Rear half of a lantern body, 100,000 a year, with x across, y up from the ground, z rearward from the seam, places x/y. A 29 mm crank hub, underside z 31.2, turns its 12 mm journal at 0/84 under 10 N at 50.5 mm radius; its 10 mm arm folds down to z 33.6 and its 11 mm knob must click home at 0/43.5, tip z 17.5, above a cup that closes the hollow at z 16.5. It meets the front half (half width 38.5 mm at y 48, 35 at y 90; 1.1 mm lip; screws ±24/47 and ±24/98, their bosses meeting at z −12), gearbox (±23.5/89, ±14/50, z 24), base (y 9.5, screws x ±27, z 27.5), keyed 42.8 mm neck groove (y 106.2–109, 15 N lift), antenna (5 mm stem through the +x side at y 32, z 0) and port board (17/22, −24.5/37.6, back z 12.1; USB-A socket at y 25, z 6.7, Micro-B at y 39, z 9.2, facing −x).

The crank needs a bearing, a well to fold into and a catch. All three can be formed along z, so one ABS moulding with 2.3 mm walls does the work. Slides are left for the ports and the base's screws.

The bearing is a tube 11.5 mm long, nearly as long as the journal is wide, which steadies the hub. Its bore starts at 12.2 mm and is drafted 0.6°.

The knob's pocket is an open sleeve. Slits free a tongue about 4 mm wide on each side, rooted at z 35, with a barb at z 20.6 that reaches 0.45 mm over the knob's rim. Bending a 2 mm tongue that far takes about 2.6 N, so the pair holds with roughly 5 N. Windows under the barbs let the mould's core shape them without another slide.

The Micro-B window has an 11.5 × 9 mm recess outside for the plug's grip. A rib ties the port board's outer screw boss to the side wall and takes the push of the plugs.

CAD program (CadQuery, mm):

```python
"""Rear shell. All of it"""

import cadquery as cq
import math

DRAFT, PLAY = 0.6, 0.2
BASE_H, BODY_TOP, WALL, LIP, CROWN = 9.5, 109, 2.3, 1.1, 1.2
BODY = [(6, 35.5, 15, 3.3), (27, 38, 14.5, 3), (48, 38.5, 14, 2.6), (69, 37.5, 14, 1.9),
        (90, 35, 13.5, 1.3), (111, 30.8, 12, 0.9)]  # height, half width, corner, its bulge
SHELL_SCREWS, SHELL_JOINT = [(x, y) for x in (-24, 24) for y in (47, 98)], 12
BASE_SCREW_X = 27
BASE_SCREW_Y = 27.5
PCB = 1.6
PIVOT_Y = 32
GROOVE_R = 21.4
HUB_Y = 84
WELL_FLOOR = 30.5
POCKET_FLOOR = 16.5
HUB_D = 29
JOURNAL_D = 12
BEARING_D = 16.2
BEARING_END = 19
HINGE_Y = 5
ARM_L = 45.5
ARM_W = 10
KNOB_R = 5.5
KNOB_Y = HUB_Y + HINGE_Y - ARM_L
CATCH, CATCH_W, CATCH_Y, CATCH_Z, CATCH_ROOT = 0.45, 3.8, KNOB_Y - 0.5, 20.6, 35  # two tongues hold the folded knob's rim with 5 N
COVER_Z = 22
PLATE = 2
HUB_FOOT = BEARING_END - PLAY
GEAR_SCREWS = [(-23.5, 5), (23.5, 5), (-14, -34), (14, -34)]
PORT_FACE, PORT_SCREWS = 10.5, [(-17, 22), (24.5, 37.6)]
USB = (23.6, 25)
MICRO = (32.4, 39)
PLUG_FLOOR = 37.2


def drafted(sketch, z0, z1, draft=0):
    """Extrudes a sketch from height z0 to z1, narrowing by the draft."""
    solid = sketch.extrude(abs(z1 - z0), taper=draft)
    if z1 < z0:
        solid = solid.mirror("XY")
    return solid.translate((0, 0, z0))


def rod(d, z0, z1, at, draft=0):
    """Round bosses or holes, d across at z0 and drafted toward z1."""
    return drafted(cq.Workplane("XY").pushPoints(at).circle(d / 2), z0, z1, draft)


def pad(w, h, z0, z1, at, draft=0, r=0):
    """Rectangular pads or pockets, w by h at z0 and drafted toward z1."""
    sketch = cq.Workplane("XY").pushPoints(at).rect(w - 2 * r, h - 2 * r)
    if r:
        sketch = sketch.offset2D(r)
    return drafted(sketch, z0, z1, draft)


def about(centres, offsets):
    return [(x + u, y + v) for x, y in centres for u, v in offsets]


def outline(height, half, corner, bulge, inset=0, reach=15):
    """The body's section: crowned faces and bulged corners; one half, run on by reach past the seam."""
    h, k = half - inset, corner - 0.6 * inset
    a, b, m = h - CROWN, h - k, h - (k + CROWN) / 2 + 0.7 * bulge * k / corner
    x = h + CROWN * reach / b
    return (
        cq.Workplane("XZ", origin=(0, height, 0))
        .moveTo(x, -reach)
        .lineTo(a, b)
        .threePointArc((m, m), (b, a))
        .threePointArc((0, h), (-b, a))
        .threePointArc((-m, m), (-a, b))
        .lineTo(-x, -reach)
        .close()
        .val()
    )


def hull(inset, below=0):
    """Half of the barrel-shaped body, inset from its skin, from below the seam outward."""
    top, lean = BODY_TOP - inset, math.tan(math.radians(1))
    bounds = (
        cq.Workplane("YZ", origin=(-60, 0, 0))
        .polyline([(BASE_H, -below), (top + below * lean, -below), (top - 60 * lean, 60), (BASE_H, 60)])
        .close()
        .extrude(120)
    )
    loft = cq.Solid.makeLoft([outline(*row, inset) for row in BODY])
    body = cq.Workplane(obj=loft).intersect(bounds)
    if not inset:
        body = body.faces("<Y or >Y").edges().filter(lambda e: e.Center().z > 1).chamfer(0.7)
    return body


def seam(inset):
    return cq.Workplane("XY").add(hull(inset).faces("<Z").wires()).toPending()


def base_pilots():
    """Holes for the base's screws"""
    return (
        cq.Workplane("XZ", origin=(0, BASE_H, 0))
        .pushPoints([(-BASE_SCREW_X, BASE_SCREW_Y), (BASE_SCREW_X, BASE_SCREW_Y)])
        .circle(1.05)
        .extrude(-7)
    )


def seam_notches():
    """Half of the opening for the globe's neck and half of the antenna's; the rear has the keyway."""
    neck = cq.Workplane("XZ", origin=(0, BODY_TOP + 1, 0)).circle(GROOVE_R + PLAY).extrude(5)
    z, narrow = GROOVE_R + 0.5, 2.2 - 2.4 / math.tan(math.radians(85))
    keyway = (
        cq.Workplane("XZ", origin=(0, BODY_TOP + 1, 0))
        .polyline([(-2.2, z - 1.2), (2.2, z - 1.2), (narrow, z + 1.2), (-narrow, z + 1.2)])
        .close()
        .extrude(5)
    )
    antenna = cq.Workplane("YZ", origin=(34, PIVOT_Y, -1.5)).slot2D(3 + 5.1, 5.1, 90).extrude(6)
    return neck.union(keyway).union(antenna)


def shell_fittings(body):
    """What both shells carry: bosses for the base's screws and half of the antenna's collar."""
    bosses = (
        pad(5.4, 8.4, 40, BASE_SCREW_Y - 2.7, [(x, BASE_H + 3.9) for x in (-BASE_SCREW_X, BASE_SCREW_X)], DRAFT)
        .faces("<Z").edges("|Y").fillet(2.3)
        .intersect(hull(1))
    )
    collar = (
        cq.Workplane("YZ", origin=(37.4, PIVOT_Y, 0))
        .moveTo(3.7, 0)
        .threePointArc((0, 3.7), (-3.7, 0))
        .close()
        .extrude(1.9)
    )
    return body.union(bosses).union(collar).cut(base_pilots()).cut(seam_notches())


def arm_channel(grow):
    return pad(ARM_W + 2 + 2 * grow, HUB_Y - KNOB_Y, 40, WELL_FLOOR - grow, [(0, (HUB_Y + KNOB_Y) / 2)], 1)


def knob_pocket(grow, floor=POCKET_FLOOR):
    return pad(13.6 + 2 * grow, 20 + 2 * grow, 40, floor, [(0, KNOB_Y - 3.2)], 1, 4 + grow)


def rear_wells(grow):
    """The hollows for hub, arm, knob and screw heads; grown, they are their walls"""
    return (
        rod(HUB_D + 2 + 2 * grow, 40, WELL_FLOOR - grow, [(0, HUB_Y)], 1)
        .union(arm_channel(grow))
        .union(knob_pocket(grow))  # a sleeve: the catch cover is its floor
        .union(rod(6.4 + 1.6 * grow, 40, 2 - SHELL_JOINT - grow, SHELL_SCREWS, DRAFT))
    )


def catch_windows():
    """Openings in the pocket's sides under the two barbs"""
    return pad(5, CATCH_W + 1, POCKET_FLOOR - 3, CATCH_Z, [(s * (KNOB_R - CATCH + 2.42), CATCH_Y) for s in (-1, 1)], DRAFT)


def catch_slits():
    """Slits that free a tongue in each side of the pocket"""
    return pad(5.6, 1.5, POCKET_FLOOR - 3, CATCH_ROOT, [(x, CATCH_Y + s * (CATCH_W / 2 + 0.75)) for x in (-7.4, 7.4) for s in (-1, 1)], DRAFT)


def port_window(w, h, r, x, at):
    """A rounded opening from x outward through the side"""
    return cq.Workplane("YZ", origin=(x, *at)).rect(w - 2 * r, h - 2 * r).offset2D(r).extrude(-30)


def port_windows():
    """Openings in the side for both sockets"""
    usb, micro = (USB[1], PORT_FACE - 3.85), (MICRO[1], PORT_FACE - 1.3)
    return (
        port_window(15, 7.6, 0.5, -33.5, usb)  # USB-A socket, 14.4 x 7 over its flared mouth
        .union(port_window(8.4, 3.4, 1, -33.5, micro))  # Micro-B socket
        .union(port_window(11.5, 9, 2, -PLUG_FLOOR, micro))  # room for a Micro-B plug of 10.6 x 8.5
    )


gear_screws, port_screws = about([(0, HUB_Y)], GEAR_SCREWS), [(-x, y) for x, y in PORT_SCREWS]
tip = KNOB_R - CATCH
inside = (
    rear_wells(2)
    .union(pad(10, 2, 40, 3, [(x * 1.35, y) for x, y in SHELL_SCREWS], DRAFT))
    .union(rod(BEARING_D, WELL_FLOOR - 1, BEARING_END, [(0, HUB_Y)], DRAFT))
    .union(rod(5, 40, COVER_Z + PLATE, gear_screws, DRAFT))
    .union(rod(6, 40, PORT_FACE + PCB, port_screws, DRAFT))
    .union(pad(12, 1.8, 40, PORT_FACE + 8, about(port_screws[1:], [(-7.5, 0)]), DRAFT))  # takes the plugs' push
    .intersect(hull(1, SHELL_JOINT + 1))
)

# barbs: 22 degrees going in, 34 coming out
barb = (
    cq.Workplane("XZ", origin=(0, CATCH_Y + CATCH_W / 2 + 0.4, 0))
    .polyline([(tip, CATCH_Z), (tip + 1.4, CATCH_Z - 2.1), (8.2, CATCH_Z - 2.1), (8.3, CATCH_Z + 4.4), (tip + 1.6, CATCH_Z + 4.4), (tip, CATCH_Z + 0.4)])
    .close()
    .extrude(CATCH_W + 0.8)
)

p = hull(0).cut(seam(1.15).extrude(LIP + 0.1)).cut(hull(WALL, 3)).union(inside)
p = shell_fittings(p)
p = (
    p.cut(rear_wells(0))
    .cut(port_windows())
    .cut(catch_windows())
    .union(barb)
    .union(barb.mirror("YZ"))
    .cut(catch_slits())
    .cut(rod(JOURNAL_D + PLAY, WELL_FLOOR + PLAY, HUB_FOOT, [(0, HUB_Y)], DRAFT))  # drafted like the hub's journal, and greased
    .cut(rod(2.8, -SHELL_JOINT, 0, SHELL_SCREWS))
    .cut(rod(1.8, COVER_Z + PLATE, COVER_Z + PLATE + 6.5, gear_screws))
    .cut(rod(2.2, PORT_FACE + PCB, 34, port_screws, DRAFT))
)

result = p
```
